This spindle turns a workpiece in wet grit at up to 25 rpm. Positions run from the middle of its worm reducer toward the part.

- Reducer: hollow shaft, 35 bore, from -71.5 to 65, keyway for 10 x 8 x 50 at 0.
- Two 32911 taper roller bearings (55 bore, 17 wide), outer faces at 81 and 372, drawn together by a KM11 nut (M55 x 2) with a locking insert, behind the rear one; it needs no groove in the thread.
- Two seals for 65, from 377 to 397.
- Arbor: flange 92 across, seated at 416, register bore 40 and 8 deep, six M8 screws on a 78 circle.
- An M12 drawbar runs right through. At the rear a spring stack, 25.4 bore, presses on the end with up to 4.3 kN; its cap has a 25 spigot that moves in the spindle.

The grit pushes sideways with 1.4 kN at 876. Torque peaks at 160 N·m. Make 24 a year.

Bending at the front bearing governs: 1,400 N × 512 mm = 720 N·m, which in a 55 mm section with a 16 mm bore gives 44 MPa. The section is therefore enough, and the 16 mm bore costs almost nothing while it clears the M12 drawbar. The bearing size is enough too: the front one takes 1,400 N × 787 / 274 = 4.0 kN, about a tenth of a 32911's dynamic rating.

I turn it from gun-drilled 42CrMo4, which can be hardened under the seals, where grit would otherwise cut a groove. Bearing and seal seats are ground.

The diameters rise toward the part: 35, 55, 61, 65, 92. Bearings and seals slide on from the rear, and the 61 shoulder at 372 takes the front bearing. Between the seats the shaft is relieved to 54, so the front bearing doesn't have to be pressed over a long fit. A cone leads from 61 to 65, to open the seal lips gently.

The 16 mm flange is tapped right through for the six M8 screws, with a 6 mm register. At the rear a 25.1 counterbore, 12 deep, guides the spring cap. Its mouth is broken by only 0.1, to 25.3 across, so the spring's 25.4 edge bears on the flat end face. A 0.8 chamfer, like those on the other corners, would be 26.7 across and leave that edge on the chamfer's corner.

The key seat is 5 deep, as DIN 6885 has it for a 10 x 8 key. At 4.8 the key would stand 0.2 higher and take most of its 0.3 play in the hub's keyway.

CAD program (CadQuery, mm):

```python
"""Spindle."""

import math
import cadquery as cq

FRONT_BEARING = 372
FLANGE_U = 400
NOSE_U = 416
SPINDLE_BORE, SPINDLE_SEAL, SPINDLE_SEAL_U, NOSE_D = 16, (65, 85, 10), (377, 387), 92
SPINDLE_THREAD, SPINDLE_KEY = (55, 2, 68, 83), (10, 8, 50, 5)  # key: width, height, length, depth of its seat
SPINDLE_WAIST = [(55.01, 100, 104, 54), (54, 104, 350), (54, 350, 354, 55.02)]
SPINDLE = [(34.97, -72, SPINDLE_THREAD[2]), (54.98, SPINDLE_THREAD[2], 84), (55.01, 84, SPINDLE_WAIST[0][1]), *SPINDLE_WAIST, (55.02, SPINDLE_WAIST[-1][2], FRONT_BEARING),
           (61, FRONT_BEARING, SPINDLE_SEAL_U[0], SPINDLE_SEAL[0]), (SPINDLE_SEAL[0], SPINDLE_SEAL_U[0], FLANGE_U), (NOSE_D, FLANGE_U, NOSE_U), (39.97, NOSE_U, 422)]
SPINDLE_INSIDE = [(25.3, -72, -71.9, 25.1), (25.1, -71.9, -60), (SPINDLE_BORE, -60, SPINDLE[-1][2])]  # the mouth is barely broken, so that the spring bears on a flat face
ARBOR_PCD = 78


def contour(steps, edge=0.8, inside=False):
    """(radius, z) along turned steps, with a chamfer on each corner that stands out."""
    out, points = -1 if inside else 1, []
    for k, (d, z0, z1, *end) in enumerate(steps):
        r0, r1 = d / 2, (end[0] if end else d) / 2
        before = (steps[k - 1][3:] or steps[k - 1])[0] / 2 if k else r0 - 9 * out
        after = steps[k + 1][0] / 2 if k + 1 < len(steps) else r1 - 9 * out
        lead = 0 if end else edge
        points += [(r0 - out * lead, z0), (r0, z0 + lead)] if out * (r0 - before) > 2 * edge else [(r0, z0 + (0.5 if 0 < abs(r0 - before) < 0.3 else 0))]
        points += [(r1, z1 - lead), (r1 - out * lead, z1)] if out * (r1 - after) > 2 * edge else [(r1, z1)]
    return [p for k, p in enumerate(points) if not k or math.dist(p, points[k - 1]) > 1e-6]


def turned(outside, inside, edge=0.8):
    """A turned piece about z."""
    points = contour(outside, edge) + contour(inside, edge, True)[::-1]
    return cq.Workplane("XZ").polyline(points).close().revolve(360, (0, 0, 0), (0, 1, 0))


def keyseat(key, d, z):
    """The cutter of a seat for a DIN 6885 key on the +x side of a shaft about z."""
    w, h, length, _ = key
    return cq.Workplane("YZ", origin=(key_floor(key, d), 0, z)).slot2D(length, w, 90).extrude(h)


def key_floor(key, d):
    return round(d / 2 - key[3], 1)


arbor_holes = (
    cq.Workplane("XY", origin=(0, 0, FLANGE_U))
    .polarArray(ARBOR_PCD / 2, 0, 360, 6)
    .circle(8 / 2)
    .extrude(NOSE_U - FLANGE_U)
)

spindle = (
    turned(SPINDLE, SPINDLE_INSIDE)
    .cut(keyseat(SPINDLE_KEY, 35, 0))
    .cut(arbor_holes)
)

result = spindle
```
